- Sits where a frame post of a seabed float is bolted to its plastic base plate, and keeps that joint tight.
- Plate: HDPE, 15 mm thick at the joint, with a 12 mm hole. It creeps under load, and thins by 0.2 mm at depth.
- The post, 16 or 20 mm across, stands on this part, on the plate's upper side. An M8 bolt comes from below; its flange is 18 mm across.
- Below the joint is a round recess 24 mm wide for the bolt's head.
- A crane's snatch pulls up to 400 N through one joint.
- Seawater for up to a year at 6,000 m, beside titanium posts and bolts.
- 360 a year.

A bolt that clamps plastic goes slack as the plastic creeps. So the bolt must end up tight on metal, with the plate merely held. I turn a flanged sleeve for that.

The sleeve is 14.7 mm long in a 15 mm plate. Tightening squeezes the plate by 0.3 mm, and then the bolt's flange lands on the sleeve. At depth the plate thins by 0.2 mm, so it is still held. The flange, 25 mm across and 3 mm thick, spreads the post's push over about 380 mm² of plastic. In a snatch the plate hangs on the bolt's own flange instead, on about 140 mm² round the hole; 400 N is some 3 MPa there.

The sleeve is 11.9 mm for the 12 mm hole, and its 8.5 mm bore passes the bolt. Grade 2 titanium matches posts and bolts, so there is no galvanic pair, and it doesn't pit in the wet crevice. Bright bar is drilled, turned and parted off, with 0.5 mm chamfers.

The part in CadQuery (millimetres):

```python
"""Base bush."""

import cadquery as cq

BASE_THICK = 25
SINK_DEPTH = 10
BUSH_D = 11.9
BUSH_BORE = 8.5
BUSH_FLANGE_D = 25
BUSH_FLANGE = 3
BUSH_SQUEEZE = 0.3  # more than the 0.2 by which a plate thins at depth

grip = BASE_THICK - SINK_DEPTH

bush = (
    cq.Workplane("XY")
    .circle(BUSH_FLANGE_D / 2)
    .extrude(BUSH_FLANGE)
    .faces("<Z")
    .workplane()
    .circle(BUSH_D / 2)
    .extrude(grip - BUSH_SQUEEZE)
    .faces("<Z or >Z")
    .edges()
    .chamfer(0.5)
    .faces(">Z")
    .workplane()
    .hole(BUSH_BORE)
)

result = bush
```
